In a table-top robot's shoulder, a servo turns the whole arm. This part passes the torque from the servo's horn to the arm's bracket and keeps the arm's weight off the servo.

All heights are from the horn's face, outward along the axis.

- Horn: 20 across, four M3 threads on a 14 mm circle and an M3 screw in the centre, which must stay reachable.
- A centring cup on the horn fills the first 4 mm.
- Two ball bearings, 20 x 32 x 7, side by side from 1.5 to 15.5. Inner rings may be touched up to 23 across.
- A fixed plate over the outer rings, from 15.5 to 17, has a 30 mm hole.
- The arm's bracket bolts on at 28.5, with the horn's hole pattern.
- Load: 1.8 N m of torque when the servo stalls; 1.1 N m of tilt from an outstretched arm.
- 20 a year, used indoors.

A round part with a bearing journal is lathe work. I turn it from acetal, which cuts cleanly and takes a light press fit.

The journal is 20.03 mm, so it presses into both inner rings, and it starts at 4 mm, where the cup ends. At 15.5 mm a shoulder of 23 mm stops on the outer bearing's inner ring. It is only 1 mm long; then the hub widens to 29 mm, which turns inside the fixed plate's 30 mm hole with 0.5 mm all round. That wide end runs to 28.5 mm and gives the bracket a broad seat.

Four 3.2 mm holes let long M3 screws clamp bracket, hub and cup to the horn. At stall each takes 1.8 / (4 × 0.007) = 64 N. The tilt goes into the bearings, whose centres are 7 mm apart: 1.1 / 0.007, about 155 N each. A 6.5 mm bore passes the horn's centre screw and its key.

The model, in build123d:

```python
"""Shoulder hub."""

import math
from build123d import *

LEAD_IN = 0.4
TIGHT = 0.03
CLEAR = 3.2
BEARING_6804 = (20, 32, 7)
SHOULDERS_6804 = (23, 30)
JOURNAL_6804 = BEARING_6804[0] + TIGHT
HORN_TOP = 16.6
HORN_CIRCLE = 14
CARRIER_SEAT = HORN_TOP + 1.5
PITCH_BEARINGS = 2  # side by side, they take the tilt of the whole arm
HUB_D, HUB_NECK, HUB_BORE = 29, 1, 6.5  # the bore passes the horn's centre screw
HUB_L = {1: 15.5, PITCH_BEARINGS: 28.5}  # from the horn's face, with one bearing and with two
HORN_CUP_TOP = 4
ADD, CUT = Mode.ADD, Mode.SUBTRACT
ON_FLOOR = (Align.CENTER, Align.CENTER, Align.MIN)
X, Y, Z = Vector(1, 0, 0), Vector(0, 1, 0), Vector(0, 0, 1)


def polar(r, angle):
    return r * math.cos(math.radians(angle)), r * math.sin(math.radians(angle))


def carrier_top(bearings):
    return CARRIER_SEAT + bearings * BEARING_6804[2]


def rod(d, axis, span, at=(0, 0), mode=ADD, end_d=None):
    """A cylinder or cone along x, y or z; at gives its other two coordinates."""
    start = Vector(*at[: "xyz".index(axis)], span[0], *at["xyz".index(axis) :])
    with Locations(Plane(start, z_dir={"x": X, "y": Y, "z": Z}[axis] * (span[1] - span[0]))):
        if end_d is None:
            Cylinder(d / 2, abs(span[1] - span[0]), align=ON_FLOOR, mode=mode)
        else:
            Cone(d / 2, end_d / 2, abs(span[1] - span[0]), align=ON_FLOOR, mode=mode)


def holes(d, axis, span, *points):
    for at in points or [(0, 0)]:
        rod(d, axis, span, at, CUT)


def profile(axis, level, outline, r=0):
    plane = {"x": Plane.YZ.offset(level), "y": Plane.XZ.offset(-level), "z": Plane.XY.offset(level)}[axis]
    with BuildSketch(plane) as face:
        Polygon(*outline, align=None)
        if r:
            fillet(face.vertices(), r)
    return face.sketch


def turned(outline):
    """A solid of revolution about z, from radii and heights."""
    revolve(profile("y", 0, outline), Axis.Z)


HORN_HOLES = [polar(HORN_CIRCLE / 2, 45 + 90 * k) for k in range(4)]


def hub_steps(bearings):
    """From the horn's face: the shoulder that stops on the inner ring, the flange, and the outer face."""
    step = carrier_top(bearings) - HORN_TOP
    return step, step + HUB_NECK, HUB_L[bearings]


bearings = PITCH_BEARINGS

journal, neck, bore, start, (step, flange, length) = JOURNAL_6804 / 2, SHOULDERS_6804[0] / 2, HUB_BORE / 2, HORN_CUP_TOP, hub_steps(bearings)
with BuildPart() as hub:
    turned([(bore, start), (journal - LEAD_IN, start), (journal, start + LEAD_IN), (journal, step), (neck, step), (neck, flange), (HUB_D / 2, flange),
            (HUB_D / 2, length - LEAD_IN), (HUB_D / 2 - LEAD_IN, length), (bore, length)])
    holes(CLEAR, "z", (start, length), *HORN_HOLES)

result = hub.part
```
